- Job: holds a latch's hub at one of two positions, 10 mm apart, for two door preparations. The householder changes it by hand, with the latch out of the door.
- Datum: hub axis.
- Hub: 13.4 mm in diameter, turning 65 degrees either way inside this piece.
- Gap for the piece: 2.2 mm, between the hub's feet and the inner face of a side plate.
- Side plate: 1 mm thick, edge 11 mm from the axis. At each position its edge has a notch 5 mm wide, starting 9.5 mm from the axis.
- Nothing may stand beyond the plate's edge, since the latch slides into a bored hole.
- Must stay on by itself and come off without tools.
- Lightly greased, indoors. 200,000 a year.

It must spring over the hub, let it turn, and come off again by hand. Acetal allows all three and moulds in one shot without side cores.

The piece is a 2 mm thick C, 20 mm across, with 0.1 mm of play on each face in its gap. Its 13.6 mm hole lets the hub turn. The mouth narrows to 12.6 mm, so each arm gives 0.4 mm as it snaps over, and flared ends lead the hub in.

On the closed side a small key stands up from the face, 4.8 mm wide, and fills the plate's notch through its full 1 mm. It fixes the hub at one position or the other. The key ends flush with the plate's edge, 11 mm from the axis, so the latch still enters its bore.

With head and key both flush with the plate, fingers would have no hold to take the piece off. So part of the key runs on 1.2 mm past the plate's outer face, as a ledge from 9.6 to 10.3 mm from the hub's axis, which a thumbnail can push outward. Between hub and ledge the nail has 9.6 − 6.7 = 2.9 mm of room. The latch's bore is 25.4 mm in diameter and its axis lies 5.5 mm inside that face, so the ledge's corner comes √(6.7² + 10.3²) = 12.3 mm from it, within the bore's 12.7 mm radius.

The model, in FreeCAD:

```python
"""Backset locator. Snaps over the hub and keeps it in position. Its key lies in the side plate's notch for the 60 or the 70 mm backset."""

import FreeCAD as App
import Part
from FreeCAD import Vector

CASE_T = 1
CORNER = 0.8
BLEND = 0.4
PLAY = 0.1
CASE_Y = 4
CASE_Z = 11
LOCATOR_R, LOCATOR_T, BARB, NOTCH_L, NOTCH_Z = 10, 2, 0.4, 5, 9.5  # backset locator and its notches
LEDGE_H, LEDGE_Z = 1.2, 10.3  # ledge for a thumbnail: height past the plate, and its outer side
HUB_R = 6.7

HUB_HOLE = 2 * HUB_R + 2 * PLAY

face, mouth = CASE_Y - PLAY, HUB_R - BARB
back = Vector(0, face - LOCATOR_T, 0)
Y = Vector(0, 1, 0)


def edges_along_y(shape):
    return [e for e in shape.Edges if e.BoundBox.YLength > 0.1]


key_l = NOTCH_L - 2 * PLAY
key_z = NOTCH_Z + PLAY

key = Part.makeBox(key_l, CASE_Y + CASE_T - face, CASE_Z - key_z, Vector(-key_l / 2, face, key_z))
key = key.makeFillet(BLEND, edges_along_y(key))

# Carries the inner part of the key past the plate, to push the piece off by
ledge = Part.makeBox(key_l, LEDGE_H, LEDGE_Z - key_z, Vector(-key_l / 2, CASE_Y + CASE_T, key_z))
ledge = ledge.makeFillet(BLEND, [e for e in edges_along_y(ledge) if e.CenterOfMass.z < LEDGE_Z - BLEND])

head = Part.makeBox(2 * NOTCH_L, LOCATOR_T, CASE_Z, back + Vector(-NOTCH_L, 0, 0))
head = head.makeFillet(CORNER, edges_along_y(head))

hub = Part.makeCylinder(HUB_HOLE / 2, LOCATOR_T, back, Y)

jaw = [(mouth, 0), (mouth, -HUB_R / 2), (HUB_R + 1, -HUB_R), (HUB_R + 1, -CASE_Z)]
outline = jaw + [(-x, z) for x, z in jaw[::-1]]
opening = Part.Face(Part.makePolygon([back + Vector(x, 0, z) for x, z in outline + outline[:1]]))
opening = opening.extrude(Y * LOCATOR_T)

result = (
    Part.makeCylinder(LOCATOR_R, LOCATOR_T, back, Y)
    .fuse(head)
    .cut(hub)
    .cut(opening)
    .fuse(key)
    .fuse(ledge)
    .removeSplitter()
)
Part.show(result)
```
